Three fuse covers may open only when their switch is OFF, and an open cover must keep it OFF. One sliding piece does both. Positions are right of and above the switch's shaft.
- Drive: a 5 mm crank pin on a 12 mm radius, from 45° left of top (OFF) to 45° right of top (ON).
- Cover legs, 2 mm thick, stand at 23, 48 and 73 right. Each has a hook whose edge starts 30.8 up. The hook must pass in OFF and be held otherwise.
- With a cover open in OFF, a pawl 4 mm thick stands at 20.7, 45.7 or 70.7 right (its left face), from 30.8 up, and must block the travel.
- The piece passes windows in the pole walls, 27.45 to 32.75 up and 3.6 mm deep.
- Guides in the switch's frame keep it from turning: one above it, 32.75 up, from 10 left to 16.5 right, and one below its driven end in OFF, 6.85 up, from 14.4 to 11 left.
- It runs between live poles, so it must insulate and resist flame.
- A hand may force the handle with 4.5 N m against a pawl.
- Yearly need: 30,000.

The crank moves the slide 2 x 12 x sin 45° = 17 mm. That is enough to carry a 5 mm notch clear of its leg, yet short of the next leg 25 mm on.

It is one flat moulding in flame-retardant glass-filled polyamide, 3.2 mm thick, with a steel plate in its driven end. It has no undercuts, so a two-plate mould makes it, once the plate is laid in. The bar is 5 mm high to run in the windows. Notches at 23 and 48 mm let hooks or pawls in; for the third cover the bar simply ends at 70.5 mm. A 5.2 mm upright slot, open below, takes the crank pin.

Forced at 4.5 N m, the slide takes 4,500 / 8.5 = 530 N. Under a notch 2.9 x 3.2 mm remain, so the direct stress is 57 MPa. A pawl at the bar's end pushes about 2.6 mm above the middle of that neck. Unguided, this would add some 310 MPa of bending, so the windows must keep the bar straight. That case is to be tested.

The cheek beside the slot would be too weak in polyamide alone. In OFF the pin pushes it 5.2 mm below its weakest section, 4.7 x 3.2 mm, which would give 530 x 5.2 / (3.2 x 4.7² / 6) = about 230 MPa of bending. This polyamide breaks at about 150 MPa dry, and at less when moist, and a broken cheek would let the switch be forced on under an open cover. So a 2.5 mm zinc-plated steel plate with the slot cut in it, of at least 355 MPa yield strength, is moulded into the driven end, 14 mm wide and from 7 to 31 mm up. It lies on the crank's side, so that it loads the pin near its root. Polyamide fills two countersunk holes and holds it. The program draws the plate as a piece of its own and ends with the polyamide around it. The steel sees about 300 MPa. Its right edge pushes the end of the bar over 3.4 x 2.5 mm, at about 62 MPa. Even in ON the plate ends 15.5 mm right, short of the first pole at 18.5 mm.

The part in CadQuery (millimetres):

```python
"""Lock slide. It runs through the poles. The cover legs pass its notches only in OFF, and the pawl of an open cover stands in its notch."""

from math import radians, sin
import cadquery as cq

FRAME_W = 37
PITCH = 25
DRAFT = 0.6
THROW = 90
LOCK_R = 12
LOCK_Y = 27.6
LOCK_W = 5
LOCK_NECK = 2.9
LOCK_T = 3.2
LOCK_PIN = 5
PLATE_T = 2.5  # steel plate in the driven end
PLATE_TOP = 31


LEG_X = -8


def outline(corners):
    """A face from corners (x, y) or (x, y, radius)."""
    points = [c[:2] for c in corners]
    sketch = cq.Sketch().polygon(points + points[:1])
    for x, y, radius in (c for c in corners if len(c) == 3):
        corner = cq.selectors.NearestToPointSelector((x, y, 0))
        sketch = sketch.reset().vertices(corner).fillet(radius)
    return sketch.reset()


legs = [FRAME_W / 2 + (k + 0.5) * PITCH + LEG_X for k in range(3)]
x, top, slot, notch = -LOCK_R * sin(radians(THROW / 2)), LOCK_Y + LOCK_W, LOCK_PIN / 2 + 0.1, 2.5

slide = (
    cq.Workplane("XY")
    .placeSketch(outline([
        (x - 7, 7, 1), (x + 7, 7, 1), (x + 7, LOCK_Y, 1.5),
        (legs[2] - notch, LOCK_Y), (legs[2] - notch, top), (x - 7, top, 2),
    ]))
    .extrude(LOCK_T, taper=DRAFT)
)

pin_slot = (
    cq.Workplane("XY", origin=(x, 0, LOCK_T))
    .placeSketch(outline([
        (slot, 6), (slot, LOCK_R + slot + 0.3, 2.4),
        (-slot, LOCK_R + slot + 0.3, 2.4), (-slot, 6),
    ]))
    .extrude(-LOCK_T, taper=DRAFT)
)

notch_y = LOCK_Y + LOCK_NECK
notches = (
    cq.Workplane("XY", origin=(0, 0, LOCK_T))
    .pushPoints([(leg, (notch_y + 40) / 2) for leg in legs[:2]])
    .rect(2 * notch, 40 - notch_y)
    .extrude(-LOCK_T, taper=DRAFT)
)

moulding = slide.cut(pin_slot).cut(notches)

# Steel plate, moulded in on the crank's side; the polyamide fills its countersunk holes
plate = (
    moulding.intersect(
        cq.Workplane("XY", origin=(x - 1, 0, LOCK_T - PLATE_T))
        .rect(16, 2 * PLATE_TOP)
        .extrude(LOCK_T)
    )
    .faces(">Z")
    .workplane(origin=(x, 0, LOCK_T))
    .pushPoints([(0, 20), (0, 26)])
    .cskHole(3.2, 5, 90)
)

# The polyamide, with room for the plate
result = moulding.cut(plate)
```
